This is the fixed half of a draw latch on a tool chest: it carries the lever and guards it from knocks. Take the lever's pivot as origin; it lies 7 mm out from the front panel.

- Panel: pierced for 3 mm rivets 17 to each side, 10 up. The lid starts 20 up, the panel ends 40 down, and a post stands 35 to the side.
- Lever: on a 3 mm pivot, with cheeks 17.8 apart inside and 20.2 outside, and a 0.5 wave washer in each cheek. Shut, it hangs down 26, its web lies 10.2 to 11.4 out from the panel, and its cheeks need a stop 1 mm out from the panel. It opens 90 degrees, and the end of its web, 4.1 from the pivot, then needs a stop.
- Loop: 2 mm wire, legs 12.5 to each side. It hooks into the lever 11 down, 5.2 out from the panel.

The loop pulls up with 200 N, at worst 400. Two per chest, 50,000 a year, in sight and in damp vans.

One deep-drawn piece can be hood, floor and guard together, with no joints and few raw edges. I use 1 mm DC01, drawn in four stages, trimmed, pierced, tumbled and chrome plated.

The hood is 16.6 wide, which leaves 0.6 in each cheek for the wave washers. Its two walls have 3.2 holes for the pivot. At 200 N the bearing pressure is 200 / (2 x 3 x 1) = 33 MPa. At the worst 400 N it is 67, about half of the 140 at which the softest DC01 yields. The hood stands 11 out from the panel, 4 beyond the pivot, so the open lever's web comes to rest on it. Below the pivot it slopes away to make room for the shut lever, whose cheeks stop on the 1 mm floor.

Round the lever's lower part runs a raised horseshoe, 7 high, that takes knocks from below and from the sides up to that height. The shut lever's web stands 11.4 out, 4.4 beyond the horseshoe, which leaves 3.2 under its end for a fingertip. A knock from the front lands on the lever and presses it shut, but one from below that comes more than 7 out can still catch its end. That end lies up to 4.4 outside the pivot and the loop pulls only 1.8 inside it, so 200 x 1.8 / 4.4, or some 80 N, is enough to start the lever open. Against such knocks the guard fails as drawn: its foot must reach further below the lever's end and stand more than 11.4 out there, with a gap left for the finger. The panel has 13.5 to spare below the outline, but the deeper draw needs a trial. Its hollow is wide enough for the loop's legs. The outline is 45 wide, from 19.5 above the pivot to 26.5 below, just longer than the lever. Two 3.3 holes take the rivets.

CAD program (CadQuery, mm):

```python
"""Latch base. A deeply pressed shield.

The origin lies on the panel's face, 7 mm behind the lever's pivot. -Y points out from the panel, and Z up.
"""

import cadquery as cq

SMALL_HOLE = 3.3
H = 300
LATCH_Z = 280
LATCH_W = 45
HAT_W = 16.6
LATCH_RIVET = 17
BASE_RIVET_Z = 10
T_BASE, BASE_TOP, HOOD_H, HOOD_KNEE, HOOD_FOOT = 1, H - LATCH_Z - 0.5, 11, -2, -11
SHIELD_KNEE, SHIELD_HIP, SHIELD_TIP, SHIELD_H, HOLLOW_X, HOLLOW_Z = -2, (19, -21.5), -26.5, 6, 13.2, -18.5
PIVOT_OUT = 7
PIVOT_HOLE = 3.2


def shield():
    hip_x, hip_z = SHIELD_HIP
    outline = (
        cq.Workplane()
        .moveTo(hip_x, hip_z)
        .lineTo(LATCH_W / 2, SHIELD_KNEE)
        .lineTo(LATCH_W / 2, BASE_TOP)
        .lineTo(-LATCH_W / 2, BASE_TOP)
        .lineTo(-LATCH_W / 2, SHIELD_KNEE)
        .lineTo(-hip_x, hip_z)
        .threePointArc((0, SHIELD_TIP), (hip_x, hip_z))
        .close()
        .val()
    )
    return (
        cq.Sketch()
        .face(outline)
        .vertices("<Y").fillet(7).reset()
        .vertices(">Y").fillet(1).reset()
    )


def latch_punch():
    t, crown = T_BASE, T_BASE - HOOD_H
    # its walls carry the pivot, and it slopes away under the shut lever
    hood = (
        cq.Workplane("YZ")
        .polyline([(1, HOOD_FOOT), (crown, HOOD_KNEE), (crown, BASE_TOP - 2.5), (1, BASE_TOP - 1)])
        .close()
        .extrude(HAT_W / 2 - t, both=True)
        .faces("<Y").edges("|X").fillet(2.5)
    )
    hood = hood.edges().filter(lambda e: e.Center().y < 0 and abs(e.Center().x) > t).fillet(t)

    # a horseshoe guards the shut lever
    bead_top = SHIELD_KNEE - 1.5 * t
    hollow_foot = HOLLOW_Z - t
    bead = (
        cq.Sketch()
        .face(shield().wires().val().offset2D(-1.5 * t)[0])
        .push([(0, (bead_top + BASE_TOP) / 2)])
        .rect(2 * LATCH_W, BASE_TOP - bead_top, mode="s")
        .reset()
        .push([(0, (hollow_foot + BASE_TOP) / 2)])
        .rect(2 * (HOLLOW_X + t), BASE_TOP - hollow_foot, mode="s")
        .reset()
        .vertices(cq.selectors.BoxSelector(
            (-HOLLOW_X - 2 * t, hollow_foot - 0.5, -1), (HOLLOW_X + 2 * t, hollow_foot + 0.5, 1)
        ))
        .fillet(9)
        .reset()
        .vertices(">Y").fillet(2.8).reset()
    )
    return (
        cq.Workplane("XZ")
        .rect(2 * LATCH_W, 2 * LATCH_W)
        .extrude(-5)
        .union(cq.Workplane("XZ").placeSketch(bead).extrude(SHIELD_H, taper=15))
        .faces("<Y").edges().fillet(t)
        .union(hood)
        .edges(cq.selectors.BoxSelector((-40, -0.1, -40), (40, 0.1, 40)))
        .fillet(1.8 * t)
    )


blank = (
    cq.Workplane("XZ")
    .placeSketch(shield())
    .extrude(2 * HOOD_H)
    .cut(
        cq.Workplane("XZ")
        .pushPoints([(LATCH_RIVET, BASE_RIVET_Z), (-LATCH_RIVET, BASE_RIVET_Z)])
        .circle(SMALL_HOLE / 2)
        .extrude(2 * HOOD_H)
    )
)
pivot = (
    cq.Workplane("YZ")
    .center(-PIVOT_OUT, 0)
    .circle(PIVOT_HOLE / 2)
    .extrude(HAT_W / 2, both=True)
)

# The sheet that lies over the punch.
result = latch_punch().solids().faces(">Y").shell(T_BASE).intersect(blank).cut(pivot)
```
